This shaft drives three plungers of a pressure-washer pump at 1750 rpm through one-piece connecting rods, 12 mm wide with 47 mm bores, which stand 34 mm apart and need a 10.8 mm stroke at 120° to each other. Measured from the middle rod, two 6206 bearings (30 x 62 x 16 mm) start 47 mm out on each side, a 30 mm shaft seal runs from 66.5 to 74.5 mm out on the driven side, and a 24 mm coupling hub with an 8 x 7 x 25 mm key starts at 82 mm, needs 28 mm of shaft and is held by an M8 screw. The shaft enters the one-piece case through a 62 mm bearing bore, driven end first, and passes through all three rods; each rod then pushes with 4.4 kN once a turn, 4.8 kN at worst, at a torque of 24 N m in splashed oil. Yearly need: 20,000.

Because the rods aren't split, each throw is a full eccentric that the rods can slide over. With 5.4 mm of throw, 46.95 mm eccentrics sweep 57.8 mm and pass the 62 mm bore. They are 14 mm wide, which leaves 20 mm gaps where a 12 mm rod shifts to the next throw, and chamfered edges lead the bores on.

Collars of 35 mm locate the bearings. Two neighbouring rods pushing at 4.4 kN bend the 30 mm journal beside the middle throw with 157 N m, which is 59 MPa. Strength is no problem; wear is, since the rods run directly on the eccentrics. So I forge the shaft in 42CrMo4, turn it, mill the keyway, harden it and grind the running faces.

The seal's track is 29.9 mm, just under the bearing seats, so the driven side's bearing passes without scratching it. The end is 24 mm by 32 mm, tapped M8.

The part in FreeCAD (millimetres):

```python
"""Crankshaft. Along z, with the first throw toward +x and the keyway opposite."""

from math import cos, radians, sin, tan
import FreeCAD as App
import Part
from FreeCAD import Vector

PITCH = 34
LINES = (-PITCH, 0, PITCH)
THROW, PHASES = 5.4, (0, 120, 240)
ECCENTRIC_D, ECCENTRIC_W, JOURNAL_D, COLLAR_D = 47, 14, 30, 35
BEARING_W = 16
BEARING_X = 47
TRACK_D = JOURNAL_D - 0.1  # h11 under the shaft seal, so that the bearing passes without touching
SHAFT_D, SHAFT_FROM, SHAFT_END = 24, 82, 114
KEY_W, KEY_H, KEY_DEPTH, KEY_L, KEY_Z = 8, 7, 4, 25, 98  # DIN 6885 key
KEYWAY_W = KEY_W - 0.04  # P9
SHAFT_TAP = [(8, 16), (6.8, 20)]
PLAY = 0.05  # running fits
LEAD = 0.4
LEAD_ANGLE = 30
LEAD_RUN = 1 / tan(radians(LEAD_ANGLE))


def turned(points, origin=(0, 0, 0)):
    """Revolves the half section (r, z) about the line along z through the origin."""
    outline = Part.makePolygon([Vector(r, 0, z) for r, z in points + points[:1]])
    solid = Part.Face(outline).revolve(Vector(0, 0, 0), Vector(0, 0, 1), 360)
    return solid.translated(Vector(*origin))


def throw_at(phase):
    return THROW * cos(radians(phase)), THROW * sin(radians(phase))


def shaft_body():
    r, end = JOURNAL_D / 2, BEARING_X + BEARING_W
    seat = r + 0.005  # k5
    return turned([(0, -end), (seat - 1, -end), (seat, 1 - end), (seat, -BEARING_X), (COLLAR_D / 2, -BEARING_X), (COLLAR_D / 2, -PITCH), (r, -PITCH),
                   (r, PITCH), (COLLAR_D / 2, PITCH), (COLLAR_D / 2, BEARING_X), (seat, BEARING_X), (seat, end), (TRACK_D / 2, end), (TRACK_D / 2, SHAFT_FROM - 1.5),
                   (r - 0.8, SHAFT_FROM), (SHAFT_D / 2, SHAFT_FROM), (SHAFT_D / 2, SHAFT_END - 1), (SHAFT_D / 2 - 1, SHAFT_END), (0, SHAFT_END)])


def key_shape(width):
    x, r = KEY_DEPTH - SHAFT_D / 2, width / 2
    low, high = KEY_Z - KEY_L / 2, KEY_Z + KEY_L / 2
    a, b = Vector(x, -r, low + r), Vector(x, -r, high - r)
    c, d = Vector(x, r, high - r), Vector(x, r, low + r)
    outline = Part.Wire([
        Part.LineSegment(a, b).toShape(),
        Part.Arc(b, Vector(x, 0, high), c).toShape(),
        Part.LineSegment(c, d).toShape(),
        Part.Arc(d, Vector(x, 0, low), a).toShape(),
    ])
    return Part.Face(outline).extrude(Vector(-KEY_H, 0, 0))


def throw_rim():
    """An eccentric's running face, with a lead-in for the big ends at each side."""
    r, half = (ECCENTRIC_D - PLAY) / 2, ECCENTRIC_W / 2
    return [(r - LEAD, -half), (r, LEAD * LEAD_RUN - half), (r, half - LEAD * LEAD_RUN), (r - LEAD, half)]


shaft = shaft_body()
for z, phase in zip(LINES, PHASES):
    shaft = shaft.fuse(turned([(0, -ECCENTRIC_W / 2), *throw_rim(), (0, ECCENTRIC_W / 2)], (*throw_at(phase), z)))
shaft = shaft.cut(key_shape(KEYWAY_W))
for d, depth in SHAFT_TAP:
    shaft = shaft.cut(Part.makeCylinder(d / 2, depth, Vector(0, 0, SHAFT_END - depth)))

result = shaft.removeSplitter()
Part.show(result)
```
